On top of a round robot base lies a flat deck plate; this part covers it as the visible load floor, and has to keep half a litre of spilt drink out of the electronics below. Measured from the base's centre and the plate's top: the surrounding collar leaves an opening 496 mm across, with its rim 26 mm up. The collar's eight screws stand on the plate at 238 mm radius, 4.2 mm high with their 12 mm washers. Over the front half, up to 219 mm to each side of the middle, a column cover stands at 236 mm radius, with a hump 128 mm wide whose back is 200 mm ahead of the centre and whose flanks flare forward by 20 degrees. Four M6 threads on a 200 mm square hold the part through 16 mm sleeves with 22 mm flanges, 0.8 mm thick, each on a 1 mm sealing ring, and the sleeves must end flush. Loose loads reach 400 N. Make 300 a year.

The plate beneath takes the 400 N, so the tray only needs to be tight and tough: 3 mm black ABS, thermoformed over a raised tool and routed.

The floor lies flat on the plate and turns up to the collar's rim, 494 mm across, with about 1 mm of gap. Toward the column the tray must end at the hump, so the floor rises there into a dam 6 mm high, with 20 degree slopes that form easily. Up to that level the floor holds about 0.9 litre when it stands level. On the move the dam alone is too low: half a litre lies 3.4 mm deep, and a forward tilt of 1 degree, or braking at 0.2 m/s², would already send it over the dam and down the gap at the hump. So once the tray is screwed down, its whole edge along the column cover, hump included, is sealed with a 5 mm bead of neutral-cure silicone. The bead is cut when the tray comes off, and laid anew when it goes back.

The cut-out clears the column cover by 0.5 mm. Each sleeve gets a 17 mm hole in a recess 23 mm across and 1.6 mm deep: 0.8 mm for the flange and 0.8 mm for the ring, squeezed by a fifth. That leaves 1.4 mm of floor under the seal. Forming thins the sheet, and if the recess were cut 1.6 mm from the top, a floor 0.2 mm thinner would leave the ring loose. So each recess is routed to 1.4 mm above the tray's underside.

CAD program (CadQuery, mm):

```python
"""Deck tray. z = 0 is the ground, 348 below the plate's top; the front is -y."""

import math
import cadquery as cq

BASE_R = 260
WALL = 3
SEAM = 0.5
RIM_Z = 374
SCOOP_X = 220  # where the deck's rim starts to rise into the column
HEEL = 4
BACK_LIP = 16.5
BACK_FACE = 24  # how far the column cover's face lies inside BASE_R
HUMP_DEPTH = 60
HUMP_HALF = 64
HUMP_SLOPE = 20
HUMP_ROUND = 8
TRAY_FLOOR_R = 224
DAM_H, DAM_W, DAM_SLOPE = 6, 10, 20  # the tray's floor rises round the hump, and holds 0.9 litres at rest; on the move a silicone bead along the column cover keeps them in
PLATE_T = 6
BOTTOM_Z = 42
POST_L = 144
FLOOR_Z = BOTTOM_Z + PLATE_T
MIDDLE_Z = FLOOR_Z + POST_L
SHELF_Z = MIDDLE_Z + PLATE_T
DECK_Z = SHELF_Z + POST_L
TRAY_Z = DECK_Z + PLATE_T
PAYLOAD_SCREWS, TRAY_HOLE, TRAY_RECESS = (200, 200), 17, (23, 1.4)  # the mounting points lie flush with the tray's floor; each recess ends 1.4 above its underside
SIDES = (1, -1)  # the robot's left, then its right


def tan(degrees):
    return math.tan(math.radians(degrees))


def wall_under(line):
    """Section of an even wall on the right of a line of points."""

    def under(point, angle, reach=WALL):
        return (point[0] + reach * math.sin(angle), point[1] - reach * math.cos(angle))

    angles = [math.atan2(q[1] - p[1], q[0] - p[0]) for p, q in zip(line, line[1:])]
    section = cq.Workplane("YZ").moveTo(*line[0])
    for point in line[1:]:
        section = section.lineTo(*point)
    section = section.lineTo(*under(line[-1], angles[-1]))
    for i in range(len(line) - 2, 0, -1):
        before, after = angles[i - 1], angles[i]
        middle = (before + after) / 2
        if after > before:
            section = section.lineTo(*under(line[i], after)).threePointArc(under(line[i], middle), under(line[i], before))
        else:
            section = section.lineTo(*under(line[i], middle, WALL / math.cos((after - before) / 2)))
    return section.lineTo(*under(line[0], angles[0])).close()


def hump_section(top, half, depth, radius):
    """The hump from above, widening to the front, with its two back corners rounded."""
    wide = half + depth * tan(HUMP_SLOPE)
    points = [(half, top), (-half, top), (-wide, top - depth), (wide, top - depth), (half, top)]
    return cq.Sketch().polygon(points).vertices(">Y").fillet(radius).reset()


TRAY_LINE = [(0, TRAY_Z + WALL), (TRAY_FLOOR_R - 4, TRAY_Z + WALL), (TRAY_FLOOR_R + 3, TRAY_Z + WALL + 4), (BASE_R - BACK_FACE, RIM_Z - 5), (BASE_R - BACK_LIP, RIM_Z), (BASE_R + 10, RIM_Z)]
TRAY_R = BASE_R - BACK_LIP + WALL + SEAM


def tray_plan(height):
    """The tray from above: its rim gives way to the column's back, and its floor to the hump."""
    front = cq.Workplane("XY").center(0, -BASE_R).rect(2 * (SCOOP_X - SEAM), 2 * BASE_R).extrude(height)
    floor = cq.Workplane("XY").circle(BASE_R - BACK_FACE - SEAM).extrude(height)
    hump = (
        cq.Workplane("XY")
        .placeSketch(hump_section(HUMP_DEPTH - BASE_R + SEAM, HUMP_HALF + SEAM, 50, HUMP_ROUND + SEAM))
        .extrude(height)
    )
    return (
        cq.Workplane("XY")
        .circle(TRAY_R)
        .extrude(height)
        .cut(front)
        .union(floor)
        .cut(hump)
        .edges("|Z")
        .edges("<Y")
        .fillet(HEEL + 1)
    )


TRAY_RELIEF = (SCOOP_X - SEAM - 1.5, -85.5, 3)  # where the cutter clears the two sharp corners, and its size


def tray_dish():
    """The room in the tray, up to its rim."""
    return (
        cq.Workplane("YZ")
        .polyline(TRAY_LINE[:-1] + [(0, RIM_Z)])
        .close()
        .revolve(360, (0, 0, 0), (0, 1, 0))
    )


def tray_dam(sunk):
    """The dam round the hump: its upper face, or the room under it.."""
    rise = DAM_H + WALL - sunk
    spread = rise / tan(DAM_SLOPE) - sunk * tan(DAM_SLOPE / 2)
    top = HUMP_DEPTH - BASE_R + DAM_W + spread
    half = HUMP_HALF + (DAM_W + spread) * tan(45 - HUMP_SLOPE / 2)
    return (
        cq.Workplane("XY", origin=(0, 0, TRAY_Z))
        .placeSketch(hump_section(top, half, 90, HUMP_ROUND + DAM_W + spread))
        .extrude(rise, taper=90 - DAM_SLOPE)
    )


relief = (
    cq.Workplane("XY")
    .pushPoints([(s * TRAY_RELIEF[0], TRAY_RELIEF[1] - 10) for s in SIDES])
    .slot2D(20 + TRAY_RELIEF[2], TRAY_RELIEF[2], 90)
    .extrude(RIM_Z + 10)
)

tray = (
    tray_dam(0)
    .intersect(tray_dish())
    .union(wall_under(TRAY_LINE).revolve(360, (0, 0, 0), (0, 1, 0)))
    .cut(tray_dam(WALL))
    .intersect(tray_plan(RIM_Z + 10))
    .cut(relief)
    .copyWorkplane(cq.Workplane("XY", origin=(0, 0, TRAY_Z + WALL)))
    .rarray(*PAYLOAD_SCREWS, 2, 2)
    .cboreHole(TRAY_HOLE, TRAY_RECESS[0], WALL - TRAY_RECESS[1])
)

result = tray
```
